A treadmill's rear roller is drawn back to tension its belt. Each of its two bearing blocks stands on a hollow steel rail, and this part is the sliding anchor inside the rail.

Datum: bearing centre along the rail, underside of the rail's top wall.
- Two M10 screws come down at 47.5 mm before and behind the centre, through 11.5 mm slots, and reach 14 mm below the wall.
- The anchor travels 10 mm each way with the bearing.
- An M8 stud pulls it rearward, on an axis 8 mm below the wall, and enters it by 11 mm.
- The channel is 30 × 30 mm inside, with corner radii of 5 mm. It runs from 75 mm ahead of the centre to 82 mm behind, where a lug closes it.
- Belt pull: 1.5 kN on the stud.
- Dry, dusty indoor air.
- 200 a year.

One piece has to be nut for both bearing screws and anchor for the stud, so a plain bar with three threads does it. I saw it from 20 × 16 mm S235 flat, drill and tap it in a jig, and zinc-plate it.

The 16 mm height puts the stud's axis in the bar's middle when the bar lies against the top wall, and gives the M10 screws 14 mm of thread. At 20 mm wide it clears the channel's side walls by 5 mm each, and just fits the flat of the top wall between the corner radii.

The rear end lies 72 mm behind the centre, so at full travel it just reaches the lug. That end needs its length: 13 mm of M8 thread and the drill's run-out leave 2.7 mm of metal before the M10 hole. The front end stops at 60 mm, inside the channel at full forward travel. The stud's 1.5 kN over 36.6 mm² is 41 MPa.

The part in build123d (millimetres):

```python
"""Tension bar. The nut of a rear pillow block. It slides in the tension rail, and a stud draws it back.
The origin is at the bearing's centre along the rail, on the stud's axis, 8 mm below the underside of the rail's top wall; +y points rearward."""

from math import acos, sin, tan
from build123d import *

def grid(us, vs):
    return [(u, v) for u in us for v in vs]


PITCH = {3: 0.5, 4: 0.7, 5: 0.8, 6: 1, 8: 1.25, 10: 1.5, 12: 1.75, 16: 2}
PILLOW_HOLES = (-47.5, 47.5)
TAKE_UP_BAR = (-60, 72)


def outline(*corners):
    """A sketch through corners (u, v) or (u, v, radius)."""
    points, runs = [Vector(c[0], c[1]) for c in corners], []
    for k, corner in enumerate(corners):
        here = points[k]
        if len(corner) < 3 or not corner[2]:
            runs.append([here])
            continue
        back, on = (points[k - 1] - here).normalized(), (points[(k + 1) % len(points)] - here).normalized()
        half = acos(back.dot(on)) / 2
        leg = corner[2] / tan(half)
        runs.append([here + back * leg, here + (back + on).normalized() * corner[2] * (1 / sin(half) - 1), here + on * leg])
    edges = []
    for run, following in zip(runs, runs[1:] + runs[:1]):
        if len(run) == 3:
            edges.append(Edge.make_three_point_arc(*run))
        if (run[-1] - following[0]).length > 1e-5:
            edges.append(Edge.make_line(run[-1], following[0]))
    return Face(Wire(edges))


def rect(u0, u1, v0, v1, r=0):
    return outline((u0, v0, r), (u1, v0, r), (u1, v1, r), (u0, v1, r))


def disc(d, centre=(0, 0)):
    return Face(Wire.make_circle(d / 2, Plane((*centre, 0))))


def laid(axis, sketch, level):
    """The sketch across an axis: u and v are the two other axes in the order x, y, z."""
    return {"x": Plane.YZ.offset(level), "y": Plane.XZ.offset(-level), "z": Plane.XY.offset(level)}[axis].location * sketch


def pad(axis, sketch, start, end, mode=Mode.ADD):
    sketches = sketch if isinstance(sketch, list) else [sketch]
    extrude([laid(axis, s, start) for s in sketches], end - start, dir=[float(axis == a) for a in "xyz"], mode=mode)


def pocket(axis, sketch, start, end):
    pad(axis, sketch, start, end, Mode.SUBTRACT)


def holes(axis, spots, d, start, end):
    pocket(axis, [disc(d, spot) for spot in spots], start, end)


def tapped(axis, spots, d, mouth, end):
    """Blind threads, drilled three pitches deeper."""
    holes(axis, spots, d, mouth, end)
    holes(axis, spots, round(d - PITCH[d] + 0.01, 1), end, end + 3 * PITCH[d] * (1 if end > mouth else -1))


with BuildPart() as piece:
    pad("y", rect(-10, 10, -8, 8), *TAKE_UP_BAR)
    holes("z", grid([0], PILLOW_HOLES), 10, -8, 8)
    tapped("y", [(0, 0)], 8, TAKE_UP_BAR[1], TAKE_UP_BAR[1] - 13)

result = piece.part
```
